The right arm of a robot waiter is a steel tube inside a two-part skin, and this is the part that faces away from the body; the tube carries the trays, so the skin sees only knocks and daily wiping. With x forward of the mast, z above the floor and depth outboard of the tube's centre plane (mm), the 25 mm tube runs from (-1, 1150) down to (-1, 822), up to (318, 968) and on to (433, 968), with 40 mm bends. Two 12 mm posts cross it at x = 356 and 416, from z = 947 to 992; a rubber filler at z = 1060 reaches 39.5 deep; a 3 mm lead with a 6.5 mm plug on its end runs outboard of the tube and leaves sideways at (372, 980). At the hand the rack's bracket stands 36 deep, and the ends of its screws, at x = 330 and 414 and z = 979, stand 33.5 deep. The other skin part meets this one at the centre plane in a 0.15 mm cement joint, and four strips cemented behind the seam line the two up and lap them; 300 a year.

Since the tube does the work, the skin can be thin: 2.5 mm ABS, vacuum-formed over one tool, trimmed, drilled in a jig and painted. A moulding tool half a metre long would be hard to pay back on 300 a year.

The edge lies on the tube's centre plane, where the arm is widest, so the piece draws straight off its tool with 1.6 degrees of draft. It also lets the skin close round a tube that is already bent and welded.

The section is deepest at the shoulder, about 45 mm, and slims to 29 at the forearm. There the cavity is still 26 deep, enough for half the tube and the lead beside it. At the hand it is 32 deep, which leaves 4 mm to the rack's bracket and at least 1.5 mm to the ends of its screws.

The two posts pass through 12.4 mm holes, half in this piece and half in its partner. An 8 mm hole in the hand lets the lead and its 6.5 mm plug out to the rack.

The part in CadQuery (millimetres):

```python
"""Right arm outer."""

import math
import cadquery as cq

ARM_WALL = 2.5
CEMENT = 0.15
DRAFT = math.tan(math.radians(1.6))
ARM_ROWS = [(9, 1217, -3, 1217, 6, 8, 2), (20, 1215, -14, 1215, 17, 23, 2), (31, 1209, -25, 1209, 27, 38, 2.1), (48, 1186, -42, 1186, 41, 54, 2.2), (52, 1155, -46, 1155, 45, 55, 2.2),
            (49, 1105, -44, 1105, 44, 37, 2.2), (38, 1000, -42, 1000, 39, 35, 2.1), (25, 905, -42, 895, 34, 33, 2), (24, 884, -42, 862, 33, 32, 2),
            (26, 877, -51, 838, 39, 36, 2), (29, 874, -43, 803, 42, 37, 2), (33, 874, -8, 788, 42, 37, 2), (39, 876, 28, 798, 38, 36, 2),
            (52, 882, 66, 812, 35, 34, 2), (140, 919, 163, 853, 35, 34, 2), (250, 960, 268, 905, 29, 29, 2), (300, 982, 314, 933, 30, 30, 2.3),
            (346, 989, 350, 947, 32, 35, 2.8), (420, 989, 420, 948, 32, 35, 3), (446, 987, 446, 957, 25, 26, 2.7), (454, 983, 454, 964, 17, 17, 2.4), (458, 978, 458, 970, 6, 6, 2.2)]
RACK_X = 372
UPPER_Z = 1000
TRAY_PAD = 4  # height of the pads between the upper tray and the rack's bracket, here called the cradle
CRADLE_TOP = UPPER_Z - TRAY_PAD
CRADLE_T = 4
LEAD_HOLE = 8
CRADLE_Z = CRADLE_TOP - CRADLE_T
BOSS_X = (356, 416)
BOSS_D = 12
BOSS_L = 45
HAND_HOLE = (RACK_X, 980)
DOWN = cq.Vector(0, 0, -1)
BEHIND = cq.Vector(-1, 0, 0)


def running_total(steps):
    """The sums of the steps so far, from 0 to the whole."""
    totals = [0]
    for step in steps:
        totals.append(totals[-1] + step)
    return totals


def interval(marks, value):
    """The index of the last of the rising marks that value has reached, short of the end mark."""
    return min(max(sum(m <= value for m in marks) - 1, 0), len(marks) - 2)


def faired(rows, span):
    """A curve through the rows that never overshoots them, as a function of 0..1; span measures from one row to the next."""
    steps = [span(a, b) for a, b in zip(rows, rows[1:])]
    marks = running_total(steps)
    rates = [[(v - u) / h for u, v in zip(a, b)] for a, b, h in zip(rows, rows[1:], steps)]
    slopes = [rates[0], *([3 * (g + h) / ((g + 2 * h) / p + (2 * g + h) / q) if p * q > 0 else 0 for p, q in zip(a, b)]
                          for a, b, g, h in zip(rates, rates[1:], steps, steps[1:])), rates[-1]]

    def row(share):
        k = interval(marks, share * marks[-1])
        h = steps[k]
        t = (share * marks[-1] - marks[k]) / h
        return [(1 + 2 * t) * (1 - t) ** 2 * a + t * (1 - t) ** 2 * h * p + t * t * (3 - 2 * t) * b + t * t * (t - 1) * h * q
                for a, b, p, q in zip(rows[k], rows[k + 1], slopes[k], slopes[k + 1])]
    return row


arm_row = faired(ARM_ROWS, lambda a, b: max(math.dist(a[:2], b[:2]), math.dist(a[2:4], b[2:4])))


def oval(u, n):
    """A point of the unit section of fullness n: u is 0 at its crown, 1 and -1 at its sides."""
    c, s = math.cos(u * math.pi / 2), math.sin(u * math.pi / 2)
    r = (abs(c) ** n + abs(s) ** n) ** (-1 / n)
    return c * r, s * r


def arm_surface(s, u):
    """The outer half of an arm, bulging toward +y."""
    x0, z0, x1, z1, depth, _, n = arm_row(s)
    half = cq.Vector(x0 - x1, 0, z0 - z1) * 0.5
    c, w = oval(u, n)
    return cq.Vector((x0 + x1) / 2, depth * c, (z0 + z1) / 2) + half * (w * (1 - 2 * DRAFT * depth * c / half.Length))


def normal(surface, s, u):
    """The outward normal of a surface."""
    cross = lambda s, u: (surface(s, u + 0.005) - surface(s, u - 0.005)).cross(surface(s + 0.002, u) - surface(s - 0.002, u)).normalized()
    outward = surface(0.3, 0) - (surface(0.3, 1) + surface(0.3, -1)) * 0.5
    return cross(s, u) * math.copysign(1, cross(0.3, 0).dot(outward))


def stations(surface, count, weight, lead):
    """Where to put count sections: closer together where the surface turns, and by lead at its two ends."""
    lines = [[surface(k / 600, u) for k in range(601)] for u in (-1, 0, 1)]
    ways = [[q - p for p, q in zip(line, line[1:])] for line in lines]
    need = [max(w[k].Length + weight * math.degrees(w[k].getAngle(w[max(k - 1, 0)])) for w in ways) for k in range(600)]
    need = [v + (lead[0] * math.exp(-k / 15) + lead[1] * math.exp((k - 599) / 15)) * sum(need) / 600 for k, v in enumerate(need)]
    need = [sum(near := need[max(k - 8, 0):k + 9]) / len(near) for k in range(600)]
    run = running_total(need)
    marks = [(interval(run, r := run[-1] * k / (count - 1)), r) for k in range(count)]
    return [(i + (r - run[i]) / need[i]) / 600 for i, r in marks]


def rings_under(surface, spots, turns, wall, ends):
    """Rings of points that lie a wall under the surface. The two end rings are flat: ends gives each one's inward way and depth."""
    rings = [[surface(s, u) - normal(surface, s, u) * wall if wall else surface(s, u) for u in turns] for s in spots]
    for k, (way, depth) in zip((0, -1), ends):
        face = surface(spots[k], 0).dot(way) + depth
        rings[k] = [p + way * (face - p.dot(way)) for p in rings[k]]
    return rings


def half_loft(surface, spots, points, wall, ends):
    """The solid under half a skin. The room inside reaches 1 past the seam."""
    seam = -1 if wall else CEMENT / 2
    pull = cq.Vector(0, 1, 0)
    wires = []
    for ring in rings_under(surface, spots, [2 * k / points - 1 for k in range(points + 1)], wall, ends):
        chord = ring[-1] - ring[0]
        flare = cq.Vector(chord.x, 0, chord.z).normalized() * (2 * DRAFT)
        ring[0], ring[-1] = (cq.Vector(p.x, seam, p.z) for p in (ring[0], ring[-1]))
        ways = [(pull + flare * 0.5) * (ring[1] - ring[0]).Length, (flare * 0.5 - pull) * (ring[-1] - ring[-2]).Length]
        arch = cq.Edge.makeSpline(ring, tangents=ways, parameters=list(range(points + 1)), scale=False)
        wires.append(cq.Wire.assembleEdges([arch, cq.Edge.makeLine(ring[-1], ring[0])]))
    return cq.Solid.makeLoft(wires)


def arm_skin(wall=0):
    spots = stations(arm_surface, 62, 1.2, (3, 4))
    return cq.Workplane(obj=half_loft(arm_surface, spots, 12, wall, ((DOWN, wall), (BEHIND, wall))))


boss_bores = (
    cq.Workplane("XY", origin=(0, 0, CRADLE_Z + 3))
    .pushPoints([(x, 0) for x in BOSS_X])
    .circle((BOSS_D + 0.4) / 2)
    .extrude(-(BOSS_L + 7 + 3))
)
hand_bore = (
    cq.Workplane("XZ", origin=(HAND_HOLE[0], -35, HAND_HOLE[1]))
    .workplane(offset=-20)
    .circle(LEAD_HOLE / 2)
    .extrude(20 + 3)
)

result = (
    arm_skin()
    .cut(arm_skin(ARM_WALL))
    .mirror("XZ")
    .cut(boss_bores)
    .cut(hand_bore)
)
```
